In a wire stripping machine, a gear on a fixed axis drives a feed roller that rises and falls with the wire. This part passes the turn between them.

- Two steel coupling halves, 24 mm across, face each other 9 mm apart. Each has a tongue across its face, 5.95 mm wide and 3.5 mm high. The tongues stand at right angles, and the one on the roller's side is missing over its middle 10 mm.
- While feeding, the roller's axis lies between 2.5 mm below the gear's axis and 1 mm above it. At rest it can be lifted to 4.5 mm above.
- Torque: 80 N on the wire at 12 mm radius, shared by two rollers, is 0.48 N·m, in both directions. Speed: up to 600 rpm.
- A neighbouring hub turns 15 mm below the roller's lowest axis.
- Dry workshop; no oil may reach the rollers.
- 1,000 a year.

The two axes are rarely in line, so I use the floating disc of an Oldham coupling. Each face has a slot 6 mm wide and 3.5 mm deep, square to the other. The slots run right across, so the disc can still slide when the roller's axis is 4.5 mm above the gear's.

At 600 rpm and 2.5 mm offset the tongues rub at up to 62.8 × 2.5 = 157 mm/s. Acetal runs dry on steel at that speed, which keeps oil away from the rollers. The load is light: 480 / 16 = 30 N at each end of a tongue, under 2 MPa.

The disc is 8.6 mm thick, which leaves 0.2 mm to each half and 1.6 mm of height between the floors of the slots. No web is left there: the slots cross in a 6 mm square, 8.5 mm over its corners, and the 10 mm bore takes all of it away. The thinnest wall is the 8.6 − 3.5 = 5.1 mm behind each slot. At 28 mm diameter it passes the neighbouring hub by 1 mm; 30 mm would touch. It is turned from rod with a 10 mm bore, and then slotted.

The part in FreeCAD (millimetres):

```python
"""Coupling disc. Slides on both tongues, which stand at right angles"""

import FreeCAD as App
import Part
from FreeCAD import Vector

BEARING_FLANGE_T = 1
LEAD_IN = 0.3
SHAFT_D = 10
BLOCK_BACK = 44
GEAR_Y = 63
COUPLING_HUB_L = 8
COUPLING_BOSS_L = 1
DOG_W = 6
DOG_H = 3.5
DISC_D = 28
DISC_PLAY = 0.2
COUPLING_Y, GEAR_FACE = BLOCK_BACK + BEARING_FLANGE_T, GEAR_Y - COUPLING_BOSS_L
DISC_Y = COUPLING_Y + COUPLING_HUB_L + DISC_PLAY
DISC_T = GEAR_FACE - DISC_PLAY - DISC_Y

part = Part.makeCylinder(DISC_D / 2, DISC_T)
part = part.cut(Part.makeCylinder(SHAFT_D / 2, DISC_T))
part = part.cut(Part.makeBox(2 * DISC_D, DOG_W, DOG_H, Vector(-DISC_D, -DOG_W / 2, 0)))
part = part.cut(Part.makeBox(DOG_W, 2 * DISC_D, DOG_H, Vector(-DOG_W / 2, -DISC_D, DISC_T - DOG_H)))
part = part.removeSplitter()

levels = [e for e in part.Edges if min(abs(e.CenterOfMass.z), abs(e.CenterOfMass.z - DISC_T)) < 1e-4]
part = part.makeChamfer(LEAD_IN, levels)

result = part.removeSplitter()
Part.show(result)
```
